In a walking robot toy, this link swings through 28 degrees about a fixed pin and guides the leg. Measured along the link from that pin, a second M4 pin at 30 mm carries a lower link, and a third at 60 mm carries the main coupler. All three pins are parallel, and the link turns freely on them up to twice a second.

If a pupil holds the foot, the coupler can push across the link with 45 N at the third pin, either way in the plane of swing, while the lower link holds the second. The gap for the link on each pin can be set to anything up to 3 mm.

The same piece goes into pupils' other builds, so it should accept an M4 screw at every 10 mm step. It works dry, indoors. We need 6,000 a year.

The worst push bends the link over its middle pin: 45 N x 30 mm = 1.35 N m. A strip 10 mm wide and 2 mm thick, less a 4.1 mm hole, has a section modulus of 31 mm³. That gives 44 MPa, and 6061-T6 yields at well over 200.

The holes at 0, 30 and 60 mm are 4.1 mm, close on a 4 mm screw, because they are the bearings. They are masked when the strip is painted, as paint would take up that clearance. Slots from 10 to 20 and from 40 to 50 mm supply the remaining grid steps without weakening the section further, since they are as wide as the holes.

The ends are full 5 mm radii, safe to handle. The outline suits a press tool: 2.95 mm of metal stands beside each hole, more than the sheet's thickness.

The model, in CadQuery:

```python
"""Rocker strip."""

import cadquery as cq

SHEET = 2
STRIP_W, STRIP_HOLE = 10, 4.1  # the strips turn on the screws, so their holes and slots are close and masked from paint
SHORT_HOLES, SHORT_SLOTS = (0, 30, 60), ((10, 20), (40, 50))
ROCKER = SHORT_HOLES[2]

SLOT_TRAVEL = SHORT_SLOTS[0][1] - SHORT_SLOTS[0][0]

result = (
    cq.Workplane("XY")
    .pushPoints([(ROCKER / 2, 0)])
    .slot2D(ROCKER + STRIP_W, STRIP_W)
    .pushPoints([(s, 0) for s in SHORT_HOLES])
    .circle(STRIP_HOLE / 2)
    .pushPoints([((a + b) / 2, 0) for a, b in SHORT_SLOTS])
    .slot2D(SLOT_TRAVEL + STRIP_HOLE, STRIP_HOLE)
    .extrude(SHEET)
)
```
